- Houses the turning door knob of a drone's cargo box, so that the knob doesn't stand out in the airflow.
- Datum: the knob's axis at the door's outer face; z outward, mm.
- Door: soft foam, 26 thick, under a 1 mm plastic skin with a 106 x 66 opening.
- Knob: 10 mm spindle; wing 52 long and 5.2 thick, turned 90° by gloved fingers between locked and open.
- Behind the door, the spindle carries a tongue whose near face lies at z -32.3, with a 0.6 mm wave washer before it.
- A sprung 3 mm ball in the tongue, 18 from the axis, presses toward the door with 6 to 12 N. It should mark both end positions.
- Hard use, rain; 2,000 a year.

Foam can't hold a bearing or a stop, so the pan has to supply both. It is moulded in PA6-GF30, stiff and hard-wearing under the spindle.

A tub of 104 x 64 mm, with 2 mm walls, goes through the opening with 1 mm of play. At 27 mm deep it uses the door's full thickness, so the knob can sit inside it. A 6 mm flange all round covers the skin's edge and gives the adhesive its area. The fillet under the flange is 0.9 mm, small enough to stay within the play.

A boss behind the floor lengthens the spindle's bearing. Its 10.2 mm bore runs free, and its end stops 0.6 mm before the tongue, which is the washer's room.

Two 4 mm pegs on the floor stop the wing at each end of its quarter turn. Two dimples in the floor's back, 18 mm from the axis and 90° apart, take the ball, so the knob clicks at locked and open.

The walls lean 2°, and the gate is on the flange's rim.

CAD program (CadQuery, mm):

```python
"""Latch pan."""

import math
import cadquery as cq

ROOT_FILLET = 1.2
BOX_HALF = 234
SKIN_T = 1
PAN_SIZE = (104, 64)
PAN_DEEP = 27
PAN_WALL = 2
KEEPER_T = 2.66
KEEPER_LIP = 204
WING_T = 5.2
STOP_R = 21
STOP_D = 4
DETENT_R = 18  # a ball plunger in the tongue
BALL_PLUNGER_NOSE = 3  # ball diameter


def tan(a):
    return math.tan(math.radians(a))


def peg(base, along, d, length, draft):
    """A round of diameter d at its base, which narrows by the draft."""
    return cq.Solid.makeCone(d / 2, d / 2 - length * tan(draft), length, cq.Vector(*base), cq.Vector(*along))


def slab(length, width, zs, draft, r):
    """A block with upright corners of radius r, which narrows by the draft from the first z to the second."""
    def section(inset):
        return cq.Sketch().rect(length - 2 * inset, width - 2 * inset).vertices().fillet(r - inset)

    rise = zs[1] - zs[0]
    end = section(abs(rise) * tan(draft)).moved(cq.Location(cq.Vector(0, 0, rise)))
    return cq.Workplane("XY", origin=(0, 0, zs[0])).placeSketch(section(0), end).loft(ruled=True)


UP, DOWN = (0, 0, 1), (0, 0, -1)
TONGUE_Z = KEEPER_LIP - KEEPER_T / 2 - BOX_HALF - SKIN_T  # the tongue's face, behind the keeper


def pan_body(inset, top):
    return (
        slab(PAN_SIZE[0] - 2 * inset, PAN_SIZE[1] - 2 * inset, (top, inset - PAN_DEEP), 2, 9 - inset)
        .faces("<Z")
        .edges()
        .fillet(PAN_WALL + ROOT_FILLET - inset)
    )


# the rim and the pan, with a fillet where they meet under the rim
pan = (
    slab(PAN_SIZE[0] + 12, PAN_SIZE[1] + 12, (0, PAN_WALL), 1, 14)
    .union(pan_body(0, PAN_WALL / 2))
    .edges(
        cq.selectors.BoxSelector(
            (-PAN_SIZE[0] / 2 - 1, -PAN_SIZE[1] / 2 - 1, -0.1),
            (PAN_SIZE[0] / 2 + 1, PAN_SIZE[1] / 2 + 1, 0.1),
            boundingbox=True,
        )
    )
    .fillet(SKIN_T - 0.1)
    .cut(pan_body(PAN_WALL, PAN_WALL + 0.1))
)

# the boss and its bore
pan = pan.union(peg((0, 0, -PAN_DEEP), DOWN, 16, -PAN_DEEP - TONGUE_Z - 0.6, 2))
pan = pan.cut(peg((0, 0, TONGUE_Z), UP, 10.2, 10, -0.5))

flank = (WING_T + STOP_D) / 2
for x, y in ((STOP_R, -flank), (-flank, STOP_R)):  # stops for the wing
    pan = pan.union(peg((x, y, PAN_WALL - PAN_DEEP), UP, STOP_D, 5, 1))
for x, y in ((0, -DETENT_R), (DETENT_R, 0)):  # dimples: locked, open
    pan = pan.cut(peg((x, y, -PAN_DEEP), UP, 0.88 * BALL_PLUNGER_NOSE, 0.8, 45))

result = pan
```
